An exhibition spacecraft of about 16 kg stands on two posts, and each post needs a foot plate that spreads its load and keeps the exhibit from tipping sideways. Measured from the plate's centre, a hub of 86 mm diameter sits on top with three M5 threads, 8.5 mm deep, on a 30 mm radius at 0, 120 and 240°; a flat rubber pad of 200 mm diameter is glued underneath and must lie flat. With its arm out ahead the exhibit puts up to about 120 N on one foot, which may shift wholly to the pad's edge; the hall is dry, the rim will be knocked in transport, and two are needed a year.

The plate has to carry 120 N at the pad's edge, and any weight this low down helps against tipping. That points to steel: 5 mm plate, laser-cut to 206 mm, weighs 1.3 kg and stands 3 mm proud of the pad, so the rubber is not what gets knocked.

From the hub's edge to the pad's edge is 57 mm, so the worst moment is 120 × 57 = 6,800 N·mm. Over a strip as wide as the hub, 86 mm, that gives 19 MPa, far below what mild steel bears.

The pad covers nearly the whole underside, so no screw head may stand out there. The three holes are countersunk from below for M5. The head takes 2.85 mm of the thickness and leaves 2.15 mm of plain hole. The edges are deburred and the disc is painted against rust.

CAD program (CadQuery, mm):

```python
"""Base disc."""

import math
import cadquery as cq


def polar(radius, angle, centre=(0, 0)):
    return centre[0] + radius * math.cos(math.radians(angle)), centre[1] + radius * math.sin(math.radians(angle))


CLEAR = {1.6: 2, 2: 2.4, 2.5: 2.9, 3: 3.4, 4: 4.5, 5: 5.5, 6: 6.6}  # ISO 273 medium; M1.6 coarse
DISC_D = 206
DISC_T = 5
DISC_SCREWS = [polar(30, a) for a in (0, 120, 240)]


def countersink(body, d):
    """A clearance hole for an ISO 10642 screw."""
    head = 1.12 * d
    return body.cskHole(CLEAR[d], 2 * head, 90)


def make_base_disc():
    underside = cq.Plane(origin=(0, 0, 0), xDir=(1, 0, 0), normal=(0, 0, -1))
    disc = cq.Workplane(underside).circle(DISC_D / 2).extrude(-DISC_T)
    return countersink(disc.pushPoints(DISC_SCREWS), 5)


result = make_base_disc()
```
